- Turning centre of a wire saw's idler pulley, on a fixed axle. Positions from the wire's plane, + toward the front, mm.
- Pulley: two halves, bore 100, together from -20 to 20, with six holes on a 126 mm circle. M10 × 50 screws enter from the front, heads seated at 20.
- Two sealed ball bearings, 40 × 80 × 18, side by side about 0, held by an 80 mm bore circlip.
- Shaft seal 50 × 72 × 8 at the rear.
- Snap-in front cap: spigot 79.8, bead 80.8 across, 5 mm behind its seat.
- The axle's support begins at -40; don't touch it.
- Load 4.8 kN at 0, fixed in direction; up to 1,720 rpm; abrasive slurry.
- 36 a year.

The pull stands still while the hub turns, so the outer rings must sit tight. I bore their seat to 79.98 mm and place it from -18 to 18, so the two bearings share the 4.8 kN equally. They go in from the front against a 70 mm shoulder, and a groove at 18 takes the circlip.

C45 turned from bar holds these fits and takes threads well. The body is 99.9 mm in diameter to centre the pulley, which leaves 10 mm of wall over the bearings and 8 mm at the circlip groove.

Behind the pulley a 150 mm flange, 14 mm thick, has six M10 threads. The screws pass 40 mm of pulley and enter 10 mm.

The rear face is at -34, 6 mm clear of the support, with the seal sunk 0.5 mm into it. The front face is at 30, and an 81.2 mm groove behind it catches the cap's bead.

CAD program (CadQuery, mm):

```python
"""Idler hub."""

import math
import cadquery as cq


def polar(length, angle, about=(0, 0)):
    return (about[0] + length * math.cos(math.radians(angle)), about[1] + length * math.sin(math.radians(angle)))


def circle_of(pitch_d, count, start=0):
    return [polar(pitch_d / 2, start + k * 360 / count) for k in range(count)]


LEAD_IN = 1
PIN_PLAY = 0.1
SNAP_GROOVE = 83.5  # groove diameter
SNAP_SLOT = 2.65  # groove width
HALF_T = 20
PULLEY_BORE, PULLEY_SCREWS = 100, circle_of(126, 6)
WHEEL_HUB_FLANGE, WHEEL_HUB_Z = 150, (-34, 30)
BEARING_D = 80
BEARING_W = 18
BEARING_SHOULDER = 70
SEAL_W = 8
IDLER_SEAL_D = 72
SEAL_SUNK = 0.5
IDLER_SEAT = BEARING_D - 0.02
CAP_GROOVE_D, CAP_GROOVE_Z = 81.2, (22.7, 26.2)


def stepped_round(steps, start=0):
    """A stepped round about the z axis; steps are (diameter, z at which it ends)."""
    points = [(0, start)]
    for diameter, end in steps:
        points += [(diameter / 2, points[-1][1]), (diameter / 2, end)]
    points.append((0, points[-1][1]))
    return cq.Workplane("XZ").polyline(points).close().revolve(360, (0, 0), (0, 1))


WHEEL_HUB_STEPS = [(WHEEL_HUB_FLANGE, -HALF_T), (PULLEY_BORE - PIN_PLAY, WHEEL_HUB_Z[1])]

back, front = WHEEL_HUB_Z
bore = [(IDLER_SEAL_D, back + SEAL_SUNK + SEAL_W), (BEARING_SHOULDER, -BEARING_W), (IDLER_SEAT, BEARING_W), (SNAP_GROOVE, BEARING_W + SNAP_SLOT),
        (IDLER_SEAT, CAP_GROOVE_Z[0]), (CAP_GROOVE_D, CAP_GROOVE_Z[1]), (IDLER_SEAT, front)]
hub = (
    stepped_round(WHEEL_HUB_STEPS, back)
    .cut(stepped_round(bore, back))
    .faces("<Z or >Z").edges().chamfer(LEAD_IN)
    .faces("<Z").workplane().pushPoints(PULLEY_SCREWS).hole(10)
)

result = hub
```
